Halfway up each 22 mm tubular leg of a drone's landing gear, a brace has to be attached without drilling the leg. The brace ends in a flat tongue 4.8 mm thick and 16 mm wide, with a 4.1 mm eye for an M4 bolt whose axis lies 22 mm from the leg's; the tongue reaches 7 mm past the eye toward the leg. The brace runs 25° off square to the leg, and from 13 mm beyond the eye its end is 22 mm thick. The connection must hold its height on the leg through 2 g landings of the full machine, which weighs 67 kg, and must come off with hand tools when a leg is bent. It gets wet daily. The machine has four legs and 200 machines are built a year.

Drilling would weaken the leg in the middle of its length, so this part grips by friction. One M4 bolt does both jobs: it closes the ring and carries the brace's eye.

The shape is the same all along, so it is sawn in 24 mm lengths from a 6063-T6 extrusion, then drilled 4.5 mm and slit.

- The ring is bored 22.1 mm, with a 3 mm wall.
- Two ears, 3.5 mm thick, reach 29 mm from the leg's axis, 7 mm past the bolt.
- The slit between them is 6 mm. The ears close by 0.5 to 0.9 mm before the ring grips, which leaves at least 5.1 mm for the 4.8 mm tongue. The bolt's force therefore goes into the leg first, but not all of it. The bolt pulls 9.6 mm from the ears' roots, and at a yield stress of 170 MPa an ear starts to bend for good at 170 × (24 × 3.5² / 6) / 9.6 = 870 N. An M4 bolt tightened to 2 N m pulls with about 2,500 N, so the ears bend in until they meet the tongue, and the tongue takes the rest. They stay bent: slackened, they spring back by only about 0.1 mm, while the closing varies by 0.4 mm with the sizes of leg and ring. On a slimmer leg they could meet the tongue before the ring grips, so a new leg gets a new clamp.
- What reaches the leg is enough. The bolt and the ring's back together press each half of the ring on the leg with about 2 × 870 N, and at a friction of 0.15 the two halves hold 0.15 × 4 × 870 = 520 N along it. A leg's whole share of a 2 g landing is 67 × 9.81 × 2 / 4 = 330 N.

CAD program (CadQuery, mm):

```python
"""Leg clamp."""

import cadquery as cq

CLEAR = {3: 3.4, 4: 4.5, 5: 5.5, 6: 6.6}
LEG_D = 22
TUBE_CLAMP_WALL, TUBE_CLAMP_L, TUBE_CLAMP_BOLT, TUBE_CLAMP_EAR, TUBE_CLAMP_SLIT, TUBE_CLAMP_W, TUBE_CLAMP_PLAY = 3, 24, 22, 7, 6, 13, 0.1


def tube_clamp(tube):
    """Drawn slack: the ring grips when its ears have closed by 0.5 to 0.9, before they meet the brace's tongue."""
    reach = TUBE_CLAMP_BOLT + TUBE_CLAMP_EAR
    ears = (
        cq.Workplane("XY")
        .box(reach, TUBE_CLAMP_W, TUBE_CLAMP_L, centered=(False, True, True))
        .edges("|Z and >X")
        .fillet(1)
    )
    bore = cq.Workplane("XY").circle((tube + TUBE_CLAMP_PLAY) / 2).extrude(TUBE_CLAMP_L, both=True)
    slit = cq.Workplane("XY").box(2 * reach, TUBE_CLAMP_SLIT, 2 * TUBE_CLAMP_L, centered=(False, True, True))
    bolt = (
        cq.Workplane("XZ", origin=(TUBE_CLAMP_BOLT, 0, 0))
        .circle(CLEAR[4] / 2)
        .extrude(TUBE_CLAMP_W, both=True)
    )
    return (
        cq.Workplane("XY")
        .circle(tube / 2 + TUBE_CLAMP_WALL)
        .extrude(TUBE_CLAMP_L / 2, both=True)
        .union(ears)
        .cut(bore)
        .cut(slit)
        .cut(bolt)
    )


result = tube_clamp(LEG_D)
```
